An X-ray detector has a floating front guard that moves 6 mm toward a fixed shell when it touches a patient. This part softens the edge there and hides the moving gap.

Heights are from the underside of the guard's frame.

- Frame: 275 mm square, corners of 42.5 mm radius, 4 mm thick. The part moves with it.
- Fixed shell: starts 10.1 mm up, 274 mm square with 42 mm corners, and leans inward by 5° as it rises. The part must slide over it without rubbing.
- Below the frame, the guard's wall starts 274 mm square and leans inward by 5° as well. The joint between guard and frame should be hidden.
- It touches skin and drapes, and is wiped with disinfectant many times a day.
- 300 a year.

A soft edge that is wiped all day calls for EPDM, which stands up to water-based disinfectants. The part is a plain closed band, 3 mm thick and 20 mm high, cut from 20 mm sheet. At 300 a year that avoids a rubber mould.

Its inside is 275 mm square with 42.5 mm corners, so it fits round the frame's edge and is glued there. The fixed shell is 1 mm smaller, which leaves 0.5 mm on each side. As the shell leans inward, the gap only grows when the guard moves up.

The band reaches 10 mm above the datum and 10 mm below it. At rest its upper edge ends 0.1 mm short of the shell and closes the gap. At full travel it overlaps the shell by about 6 mm. The lower half covers the joint between guard and frame. But the guard's wall leans away from it, which leaves a slit 10 mm deep, 0.5 mm wide at the frame and 1.4 mm at the mouth. No wipe would reach into it, so once the band is glued on, the slit is filled from below, all round and flush with the band's lower edge. This takes about 10 ml of an elastic sealant that bonds to EPDM and to the guard and stands up to the same disinfectants. EPDM is hard to bond, so the band's inside is roughened and primed before it goes on. The sealant bridges no moving gap, as band, frame and guard move together.

The part in CadQuery (millimetres):

```python
"""Detector bumper. A skirt on the guard's frame that slides over the shell. The frame's underside is at z = 500."""

import cadquery as cq

DETECTOR_HALF = 137
DETECTOR_CORNER = 42
BUMPER_Z = (490, 510)
BUMPER_T = 3
BUMPER_GAP = 0.5  # to the shell; below the frame, sealant fills the slit between band and guard


def pad(inset):
    """Extrudes the detector's plan, with rounded corners, over the bumper's height."""
    side = 2 * (DETECTOR_HALF - inset)
    return (
        cq.Workplane("XY", origin=(0, 0, BUMPER_Z[0]))
        .rect(side, side)
        .extrude(BUMPER_Z[1] - BUMPER_Z[0])
        .edges("|Z")
        .fillet(DETECTOR_CORNER - inset)
    )


result = pad(-BUMPER_GAP - BUMPER_T).cut(pad(-BUMPER_GAP))
```
